Each of two keys on a lift's handset passes a thumb's push to a small switch. Both are the same part, one turned half round. Datum: the top of the switch's head, on its axis; x points to the handset's end.

- The switch head is 3.8 mm square and 3 mm tall. It moves 0.3 mm at 4.9 N and is the key's only guide.
- The key comes up through an opening from x = -8.75 to +9.75 mm. This is 25.2 mm wide at the inner end and curves in to 13.25 mm at the outer.
- The shell round the opening is domed (82 mm radius across). Above the switch its underside is at +2.6 mm and its outer face at +4.2 mm. Between the two keys a strip of it, 6.5 mm wide, rises to +5.6 mm.
- The key must be easy to find by touch, and must not fall or be pulled out.
- Used with gloves, wiped with a damp cloth.
- 2,000 a year.

With only 0.3 mm of travel, the key must sit on the switch without rattle and touch nothing else. It is a hollow ABS cap that follows the opening with a 0.25 mm gap all round. Its top follows the dome. It is level with the strip between the keys and stands 1.4 mm above the face on its other sides, so that a gloved thumb finds it.

Underneath, a square socket grips the switch head. Its bore is 3.76 mm on a 3.8 mm head, a light press over 2.7 mm of length. The head's end bears on a step in the socket, so a push does not rely on the grip.

A rim at the foot reaches under the shell, about 0.95 mm on the curved sides and the outer end, and 0.35 mm on the straight inner side. It lies 0.3 mm below the shell, so the key is free to work but cannot be pulled out.

The cap is 1.8 mm thick. The socket is cored up to the cap to lessen the sink mark on the top, and the mould is gated at the hidden rim. Where it meets the cap, the socket's wall is still 1.7 mm thick at the flats and 3 mm at the corners, so a slight mark is likely.

The part in CadQuery (millimetres):

```python
"""Key. A hollow cap whose rim lies under the upper shell; its socket sits on the switch's square head, which guides it.
Drawn in its place in the handset: the top of the switch's head, on its axis, is at (-18, 0, 17.4)."""

import math

import cadquery as cq

HAND_H = 22
CROWN_R, CROWN_RUN, CROWN_DROP = 82, 120, 4.2  # the face's radius across; it falls so far in so long a run
WALL = 2
PAD_X = -30
PAD_L = 43
PAD_W = 25
PAD_END_W = 13
STRIP_W = 7
KEY_PROUD = 1
KEY_X = 12
KEY_WALL, KEY_RIM, KEY_FREE = 1.8, 1.2, 0.3  # the rim lies so far under the upper shell
SOCKET_W, SOCKET_BORE, SOCKET_L, SOCKET_CORE = 5.8, 3.76, 2.7, 2.8  # pressed on the switch's square head
BOARD_T = 1.6
BOARD_Z = 8.5
TACT_H = 7.3
BOARD_TOP = BOARD_Z + BOARD_T
KEY_Z = BOARD_TOP + TACT_H  # underside of the keys


def crown(lift):
    """All that lies under the handset's domed face, raised by lift; the dome's top is at the keys."""
    ends = [(s * CROWN_RUN, CROWN_R + lift - CROWN_DROP) for s in (-1, 1)]
    return (
        cq.Workplane("XY", origin=(PAD_X, 0, HAND_H - CROWN_R))
        .moveTo(*ends[0])
        .bezier([(0, CROWN_R + lift + CROWN_DROP), ends[1]], includeCurrent=True)
        .lineTo(CROWN_RUN, 0)
        .lineTo(-CROWN_RUN, 0)
        .close()
        .revolve(360, (0, 0, 0), (1, 0, 0))
    )


def barrel(x, length, width, end_width):
    """Half the width at x of the keypad's outline: straight ends and bulging sides."""
    bulge = (width - end_width) / 2
    radius = (length**2 / 4 + bulge**2) / (2 * bulge)
    return width / 2 - radius + math.sqrt(radius**2 - x**2)


def key_outline(grow):
    """The key on the +x side of the keypad's middle, grown all round."""
    length = PAD_L + 2 * grow
    x0, x2 = STRIP_W / 2 - min(grow, KEY_RIM / 2), length / 2
    x1 = (x0 + x2) / 2
    y0, y1, y2 = (barrel(x, length, PAD_W + 2 * grow, PAD_END_W + grow) for x in (x0, x1, x2))
    return (
        cq.Sketch()
        .arc((x0, -y0), (x1, -y1), (x2, -y2))
        .segment((x2, -y2), (x2, y2))
        .arc((x2, y2), (x1, y1), (x0, y0))
        .segment((x0, y0), (x0, -y0))
        .assemble()
        .vertices()
        .fillet(max(1 + grow, 0.6))
        .reset()
    )


def domed(outline, z, draft, lift):
    """A drafted prism from z up to the handset's dome."""
    return (
        cq.Workplane("XY", origin=(PAD_X, 0, z))
        .placeSketch(outline)
        .extrude(HAND_H + 2 - z, taper=draft)
        .intersect(crown(lift))
    )


def key_body():
    cap = domed(key_outline(0), KEY_Z, 1, KEY_PROUD).faces(">Z").edges().fillet(0.4)
    return cap.union(domed(key_outline(KEY_RIM), KEY_Z, 1, -WALL - KEY_FREE))


room = (
    domed(key_outline(-KEY_WALL), KEY_Z, 1, KEY_PROUD - KEY_WALL)
    .faces(">Z")
    .edges()
    .fillet(KEY_WALL / 4)
)

mouth, length = (PAD_X + KEY_X, 0, KEY_Z - SOCKET_L), HAND_H - KEY_Z + SOCKET_L
socket_top_w = SOCKET_W + 2 * length * math.tan(math.radians(1))
socket = (
    cq.Workplane("XY", origin=mouth)
    .rect(SOCKET_W, SOCKET_W)
    .workplane(offset=length)
    .rect(socket_top_w, socket_top_w)
    .loft(ruled=True)
)
bore = cq.Workplane("XY", origin=mouth).box(SOCKET_BORE, SOCKET_BORE, SOCKET_L, centered=(True, True, False))
core = cq.Solid.makeCone(SOCKET_CORE / 2, SOCKET_CORE / 2 - 0.15, length, pnt=cq.Vector(*mouth))
socket = socket.cut(bore).cut(cq.Workplane(obj=core))

result = key_body().cut(room).union(socket)
```
